- Turns the stock of a boat's thruster pod; the boat's cylinder or cable pulls on it.
- Stock: an upright stainless tube, 74.9 mm outside and 65 mm inside, with a 12 mm wide key whose top is 41 mm from the axis. Only 2.5 mm of wall is left under the key, so the grip must be gentle.
- The arm stands on a collar 124 mm across. The stock ends 176 mm above that, and plugs and cables leave from its top.
- The steering gear has a 12 mm upright pin, 200 to 300 mm from the axis; boats differ, so offer a choice.
- The arm points ahead, on the key's side, and may sweep a radius of 470 mm.
- Steering torque: 120 N m at most, both ways.
- Damp, salty air inside the hull.
- 150 a year, at low cost and low mass.

Milled from solid, this shape starts from a block of 118 x 489 x 99 mm, or 15 kg of aluminium. At 150 a year an investment casting is the cheaper way, and only the foot, bore, keyway, slit, lug ends and holes are machined.

The hub is 99 mm high and 117 mm across, bored 75 mm, with a 5 mm slit opposite the lever. Two M16 bolts close it. At only 40 N m each gives about 40/(0.2 x 0.016) = 12.5 kN, which spares the tube, and the keyway backs up the friction.

Three 12 mm holes at 212, 266 and 297 mm take the pin. The raised pad runs on to 412 mm, so a boat with other gear can have another hole drilled farther out.

The lever tapers from 54 to 22 mm deep and is hollow underneath, with a 12 mm roof. With the pin at 297 mm, the moment where the pocket starts is 93 N m. The roof alone, 107 mm wide there, takes it at 4 MPa.

The model, in build123d:

```python
"""Rudder arm."""

from math import acos, copysign, sqrt, tan
from build123d import *

LEAD_IN, EDGE_BREAK = 0.5, 0.3
STOCK_R = 37.5
KEY_WIDTH = 12
KEY_HEIGHT = 6
KEY_FLOOR = 35
HUB_R = 58.5
HUB_HEIGHT = 99
SLIT = 5
LUG_R, LUG_LENGTH, LUG_Y, LUG_Z, LUG_BLEND, BOLT_HOLE = 18.5, 118, -48, (21, 79), 3, 17
ARM_TOP, ARM_ROOT_R, ARM_REACH, ARM_TIP_R = HUB_HEIGHT - 1.5, 58, 390, 32
ARM_ROOT_DEPTH, ARM_DEPTH, ARM_KNEE = 54, 22, 165
ARM_STOCK, BORE_AS_CAST = 1, STOCK_R - 1
ARM_ROUND = 1  # on the cast edges under the lever and round its pad
SLIT_AS_CAST, SLIT_CAST_DEPTH, SLIT_BLEND = SLIT - 1, 6, 2
PAD_R, PAD_HEIGHT, PIN_HOLES, PIN_HOLE = 22, 1.5, (212, 266, 297), 12
POCKET_FROM, POCKET_TO, POCKET_WIDTH, POCKET_ROOF = 66, 186, 72, 12
CAST_BORE = [(0, -ARM_STOCK), (BORE_AS_CAST, -ARM_STOCK), (BORE_AS_CAST, HUB_HEIGHT - ARM_STOCK - LEAD_IN), (STOCK_R + LEAD_IN, HUB_HEIGHT), (0, HUB_HEIGHT)]  # its flare outlasts the boring as a chamfer
ON_FLOOR = (Align.CENTER, Align.CENTER, Align.MIN)


def outline(corners):
    """The closed outline as (x, y, radius): the radius of the arc that leads there, positive if it turns left, or 0 for a line."""
    points = []
    for before, (x, y, *size), after in zip(corners[-1:] + corners[:-1], corners, corners[1:] + corners[:1]):
        if not size:
            points.append((x, y, 0))
            continue
        back, on = (Vector(p[0] - x, p[1] - y).normalized() for p in (before, after))
        fillet_r = max(-size[0], 0)
        run = fillet_r / tan(acos(back.dot(on)) / 2) if fillet_r else size[0]
        points += [(x + back.X * run, y + back.Y * run, 0), (x + on.X * run, y + on.Y * run, copysign(fillet_r, on.cross(back).Z))]
    return points


def figure(corners, plane=Plane.XZ):
    """The sketch of an outline, by default as a half section to revolve about Z."""
    points = outline(corners)
    with BuildSketch(plane, mode=Mode.PRIVATE) as sketch:
        with BuildLine():
            for start, (x, y, radius) in zip(points[-1:] + points[:-1], points):
                if radius:
                    RadiusArc(start[:2], (x, y), -radius)
                else:
                    Line(start[:2], (x, y))
        make_face()
    return sketch.sketch


def pocket_face():
    with BuildSketch(Plane.XY.offset(ARM_TOP - POCKET_ROOF), mode=Mode.PRIVATE) as sketch:
        with Locations((0, (POCKET_FROM + POCKET_TO) / 2)):
            RectangleRounded(POCKET_WIDTH, POCKET_TO - POCKET_FROM, 16)
    return sketch.sketch


def hub_blend(section, radius, half_width, y_range, z_range):
    """The fillet between the hub and a limb of that side view, as far as it lies in that box."""
    with BuildPart() as blend:
        extrude(section, LUG_LENGTH, both=True)
        Cylinder(HUB_R, 3 * HUB_HEIGHT)
        fillet([edge for edge in blend.edges(Select.NEW) if z_range[0] < edge.center().Z < z_range[1]], radius)
        extrude(figure([(y, z) for y, zs in zip(y_range, (z_range, z_range[::-1])) for z in zs], Plane.YZ), half_width, both=True, mode=Mode.INTERSECT)
    return blend.part


def lug_blend(z, way, radius):
    """On the upper (way 1) or lower side of the lug at that height."""
    with BuildSketch(Plane.YZ, mode=Mode.PRIVATE) as section:
        with Locations((0, z)):
            SlotCenterToCenter(-2 * LUG_Y, 2 * LUG_R)
    return hub_blend(section.sketch, radius, LUG_LENGTH / 2 - 2, (LUG_Y - LUG_R - 1, 0), sorted((z + way * 2, z + way * (LUG_R + radius + 0.4))))


def lever_blend():
    root = ARM_TOP - ARM_ROOT_DEPTH
    section = figure([(-ARM_KNEE, root - ARM_ROOT_DEPTH + ARM_DEPTH), (ARM_KNEE, ARM_TOP - ARM_DEPTH), (ARM_KNEE, ARM_TOP), (-ARM_KNEE, ARM_TOP)], Plane.YZ)
    return hub_blend(section, LUG_BLEND, HUB_R - 6, (0, POCKET_FROM - 1), (root - 6, ARM_TOP - ARM_DEPTH))


def arm_casting():
    """The arm as cast, with machining stock on the hub's foot, in its bore and on the lugs' ends, and a groove with round edges where it will be slit."""
    lean = (ARM_ROOT_R - ARM_TIP_R) / ARM_REACH
    side = sqrt(1 - lean ** 2)
    with BuildPart() as lever:
        with BuildSketch(Plane.XY.offset(ARM_TOP)):
            with BuildLine():
                tip = (ARM_TIP_R * side, ARM_REACH + ARM_TIP_R * lean)
                Polyline((-tip[0], tip[1]), (-ARM_ROOT_R, 0), (ARM_ROOT_R, 0), tip)
                ThreePointArc(tip, (0, ARM_REACH + ARM_TIP_R), (-tip[0], tip[1]))
            make_face()
        extrude(amount=ARM_ROOT_DEPTH, dir=(0, 0, -1))
        far = ARM_REACH + 2 * ARM_TIP_R
        extrude(figure([(0, ARM_TOP - ARM_ROOT_DEPTH), (ARM_KNEE, ARM_TOP - ARM_DEPTH, -60), (far, ARM_TOP - ARM_DEPTH), (far, 0), (0, 0)], Plane.YZ),
                LUG_LENGTH, both=True, mode=Mode.SUBTRACT)
        underside = [edge for face in lever.faces() if face.normal_at().Z < -0.5 for edge in face.edges()]
        fillet([edge for edge in underside if underside.count(edge) == 1 and edge.center().Y > 1], ARM_ROUND)
        fillet([edge for edge in lever.faces().sort_by(Axis.Z)[-1].edges() if edge.center().Y > 1], 2)
    with BuildPart() as pocket:
        extrude(pocket_face(), ARM_ROOT_DEPTH, dir=(0, 0, -1))
        fillet(pocket.faces().sort_by(Axis.Z)[-1].edges(), 5)
    with BuildPart() as lug:
        with BuildSketch(Plane.YZ):
            with Locations((LUG_Y, 0)):
                Circle(LUG_R)
                Rectangle(-LUG_Y, 2 * LUG_R, align=(Align.MIN, Align.CENTER))
        extrude(amount=LUG_LENGTH / 2 + ARM_STOCK, both=True)
        fillet([edge for end in lug.faces().filter_by(Axis.X) for edge in end.edges() if edge.center().Y < -1], 3)
    with BuildPart() as part:
        revolve(figure([(HUB_R, -ARM_STOCK), (HUB_R, HUB_HEIGHT, -1.2), (BORE_AS_CAST, HUB_HEIGHT), (BORE_AS_CAST, -ARM_STOCK)]), Axis.Z)
        with Locations(*[(0, 0, z) for z in LUG_Z]):
            add(lug.part)
        add([lug_blend(LUG_Z[0], -1, 2), lug_blend(LUG_Z[0], 1, LUG_BLEND), lug_blend(LUG_Z[1], -1, LUG_BLEND), lever.part, lever_blend()])
        add(pocket.part, mode=Mode.SUBTRACT)
        fillet(part.edges(Select.NEW), ARM_ROUND)
        with BuildSketch(Plane.XY.offset(ARM_TOP)):
            with Locations((0, (PIN_HOLES[0] + ARM_REACH) / 2)):
                SlotCenterToCenter(ARM_REACH - PIN_HOLES[0], 2 * PAD_R, rotation=90)
        extrude(amount=PAD_HEIGHT)
        fillet(part.edges(Select.LAST).group_by(Axis.Z)[-1], ARM_ROUND)
        revolve(figure(CAST_BORE), Axis.Z, mode=Mode.SUBTRACT)
        with BuildSketch():
            with Locations((0, SLIT_CAST_DEPTH - HUB_R - LUG_R)):
                SlotOverall(2 * LUG_R, SLIT_AS_CAST, rotation=90)
        extrude(amount=2 * HUB_HEIGHT, both=True, mode=Mode.SUBTRACT)
        fillet([edge for edge in part.edges(Select.NEW) if max(corner.Y for corner in edge.vertices()) < SLIT_CAST_DEPTH / 2 - HUB_R], SLIT_BLEND)
    return part.part


KEYWAY_TOP, KEYWAY_WIDTH = KEY_FLOOR + KEY_HEIGHT + 0.3, KEY_WIDTH + 0.1

with BuildPart() as part:
    add(arm_casting())
    Box(LUG_LENGTH, 3 * ARM_REACH, 2 * HUB_HEIGHT, align=ON_FLOOR, mode=Mode.INTERSECT)
    revolve(figure([(0, 0), (STOCK_R + 1, 0), (STOCK_R, 1), (STOCK_R, HUB_HEIGHT + 1), (0, HUB_HEIGHT + 1)]), Axis.Z, mode=Mode.SUBTRACT)
    chamfer([edge for edge in part.faces().sort_by(Axis.Z)[0].outer_wire().edges() if edge.geom_type == GeomType.CIRCLE and abs(edge.radius - HUB_R) < 0.01], EDGE_BREAK)
    with BuildSketch():  # breaks the step where the lugs' ends stand off the hub
        with Locations(*[(s * LUG_LENGTH / 2, 0) for s in (-1, 1)]):
            RegularPolygon(EDGE_BREAK, 4)
    extrude(amount=HUB_HEIGHT, mode=Mode.SUBTRACT)
    with BuildSketch(Plane.YZ):
        with Locations(*[(LUG_Y, z) for z in LUG_Z]):
            Circle(BOLT_HOLE / 2)
    extrude(amount=LUG_LENGTH, both=True, mode=Mode.SUBTRACT)
    with BuildSketch():
        Rectangle(SLIT, LUG_LENGTH, align=(Align.CENTER, Align.MAX))
        Rectangle(KEYWAY_WIDTH, KEYWAY_TOP, align=(Align.CENTER, Align.MIN))
    extrude(amount=HUB_HEIGHT + 1, mode=Mode.SUBTRACT)
    with Locations(*[(0, y) for y in PIN_HOLES]):
        Hole(PIN_HOLE / 2)
    chamfer(part.edges(Select.NEW), LEAD_IN)

result = part.part
```
